We need 1,800 lower discs a year for mixproof valves: each closes a 63 mm seat bore from below against 10 bar, which must not open it, and leads any leak from above down through itself into the open. Taking heights from the disc's top face when shut, the bore begins at -9, the disc's rubber seal lies at -4.4, and a shaft seal and guide ring for 62 mm diameter sit between -69 and -81; a 12 mm rod on the axis tapers to 10 mm between -30 and -35, ends in an M10x1 thread from -106 to -123, and pushes down with up to 2400 N. The part travels 42 mm down over a fixed spray pipe, 10 mm thick and 18 mm off the axis, whose top is at -85 and whose 7 mm jet must reach the disc's top at any angle of the shaft, with cleaning at up to 120 °C.

The disc has to be tight at its rim and open in its middle. I turn it from 316L and mill the drain.

Below the disc the shaft is 62 mm across. Against the 63 mm seat, 10 bar finds only 98 mm² to push on, or 98 N.

Leaks gather in a chamber 46 mm wide and 15 deep, and fall through a ring-shaped opening, 21 mm inside and 45 outside. Only three spokes cross it. They are 2 mm thin, so most of the 7 mm jet passes even a spoke right above it. At 20 mm height they bear the rod's push: 800 N each, with a lever of 6 mm, bends them with 800 × 6 / (2 × 20² / 6) = 36 N/mm².

The hollow below is 53 mm wide and reaches up to -35, which leaves 8 mm over the spray pipe when open.

A nut draws the hub onto the rod's cone, under a quad ring that keeps leaks out of the joint. The hub stands 11 mm out of the skirt, so a spanner reaches its flats.

CAD program (CadQuery, mm):

```python
"""Lower shaft. Its origin is the hub's lower end, 110 under the disc's top face; in the sizes whose names end in _Z, that face is at 170."""

import cadquery as cq

LOWER_LINE_Z = 131
LEAKAGE_GAP = 3
SLIP = 0.1
RUN = 0.2
EDGE = 0.5
BROKEN = -EDGE  # the chamfered corner of a half section
ROOM_HALF = 30
SEAT_D = 63
SEAT_BOTTOM_Z = LOWER_LINE_Z + ROOM_HALF
SEAL_GROOVE_W, SEAL_GROOVE_DEPTH, SEAL_MOUTH_W, SEAL_MOUTH_DEPTH = 5, 3.6, 2.6, 1  # a T groove
SEAL_SHOULDER = 1 / 3
QUAD_GROOVE_D = 16.6
QUAD_GROOVE_W = 3.2
BALANCER_D = 62
DISC_D = 62.4
UPPER_DISC_Z = 173
LOWER_DISC_Z = UPPER_DISC_Z - LEAKAGE_GAP
LOWER_SEAT_SEAL_Z = 165.6
ROD_D = 12
ROD_THREAD_D = 10
ROD_CONE_Z = 135
ROD_CONE_H = 5
ROD_CONE = (ROD_D - ROD_THREAD_D) / 2 / ROD_CONE_H
HUB_D, HUB_Z, HUB_FLATS, HUB_FLATS_H = 20, 60, 17, 9
SKIRT_Z, SKIRT_D, SKIRT_TAPER_Z, DRAIN_BORE = 71, 59, 82, 53
WEB_Z, WEB_FILLET, CHAMBER_D, CHAMBER_Z = 135, 3, 46, 155
DRAINS, DRAIN_W, DRAIN_CIRCLE, DRAIN_CORNER, SPOKE_W = 3, 12, 33, 4, 2  # over half of the spray jet passes a spoke that stands right over it
LOWER_QUAD_Z = CHAMBER_Z - 1 - QUAD_GROOVE_W / 2


def outline(points, datum=0):
    """A half section through (radius, height), with the height datum at its origin. A third size rounds that corner or, if negative, chamfers it."""
    corners = [(p[0], p[1] - datum) for p in points]
    sketch = cq.Sketch().polygon(corners + corners[:1])
    for r, z, size in (p for p in points if len(p) == 3):
        sketch = sketch.reset().vertices(cq.selectors.NearestToPointSelector((r, z - datum, 0)))
        if size > 0:
            sketch = sketch.fillet(size)
        else:
            sketch = sketch.chamfer(-size)
    return sketch.reset()


def flats(across, z, height):
    """What two spanner flats take away, on the sides of +y and -y."""
    return (
        cq.Workplane("XY", origin=(0, 0, z))
        .pushPoints([(0, 0.575 * across), (0, -0.575 * across)])
        .rect(across, 0.15 * across)
        .extrude(height)
    )


def seat_groove(z):
    lip, floor, mouth, side = DISC_D / 2 - SEAL_MOUTH_DEPTH, DISC_D / 2 - SEAL_GROOVE_DEPTH, SEAL_MOUTH_W / 2, SEAL_GROOVE_W / 2
    half = [(SEAT_D / 2, mouth), (lip, mouth), (lip - SEAL_SHOULDER * (side - mouth), side), (floor, side)]
    points = [(r, z + h) for r, h in half] + [(r, z - h) for r, h in reversed(half)]
    return cq.Workplane("XZ").polyline(points).close().revolve(360, (0, 0, 0), (0, 1, 0))


def quad_groove(z):
    return cq.Workplane("XY", origin=(0, 0, z - QUAD_GROOVE_W / 2)).circle(QUAD_GROOVE_D / 2).extrude(QUAD_GROOVE_W)


# The leakage chamber in the disc drains between three thin spokes, round the hub, which is drawn onto the rod's cone under a quad ring
datum, bore, tail, hub, disc = HUB_Z, (ROD_D + SLIP) / 2, (ROD_THREAD_D + RUN) / 2, HUB_D / 2, DISC_D / 2
cone = [(r, ROD_CONE_Z + (r - ROD_THREAD_D / 2) / ROD_CONE) for r in (bore, tail)]
section = outline([
    (tail, datum), (hub, datum, BROKEN), (hub, WEB_Z, WEB_FILLET), (DRAIN_BORE / 2, WEB_Z, WEB_FILLET), (DRAIN_BORE / 2, SKIRT_Z),
    (SKIRT_D / 2, SKIRT_Z, BROKEN), (SKIRT_D / 2, SKIRT_Z + 4), (BALANCER_D / 2, SKIRT_TAPER_Z), (BALANCER_D / 2, SEAT_BOTTOM_Z - 3),
    (disc, SEAT_BOTTOM_Z - 1), (disc, LOWER_DISC_Z, -RUN), (CHAMBER_D / 2, LOWER_DISC_Z, BROKEN), (CHAMBER_D / 2, CHAMBER_Z, WEB_FILLET),
    (bore, CHAMBER_Z, -RUN), *cone], datum)

drain_z = WEB_Z - WEB_FILLET - datum
drain_h = LOWER_DISC_Z - datum - drain_z
spokes = (
    cq.Workplane("XY", origin=(0, 0, drain_z))
    .polarArray(DRAIN_CIRCLE / 2, 0, 360, DRAINS)
    .rect(2 * DRAIN_W, SPOKE_W)
    .extrude(drain_h)
)
drains = (
    cq.Workplane("XY", origin=(0, 0, drain_z))
    .circle((DRAIN_CIRCLE + DRAIN_W) / 2)
    .circle((DRAIN_CIRCLE - DRAIN_W) / 2)
    .extrude(drain_h)
    .cut(spokes)
    .edges("|Z")
    .fillet(DRAIN_CORNER)
    .rotate((0, 0, 0), (0, 0, 1), 270)
)

result = (
    cq.Workplane("XZ")
    .placeSketch(section)
    .revolve(360, (0, 0, 0), (0, 1, 0))
    .cut(seat_groove(LOWER_SEAT_SEAL_Z - datum))
    .cut(quad_groove(LOWER_QUAD_Z - datum))
    .cut(drains)
    .cut(flats(HUB_FLATS, 0, HUB_FLATS_H))
)
```
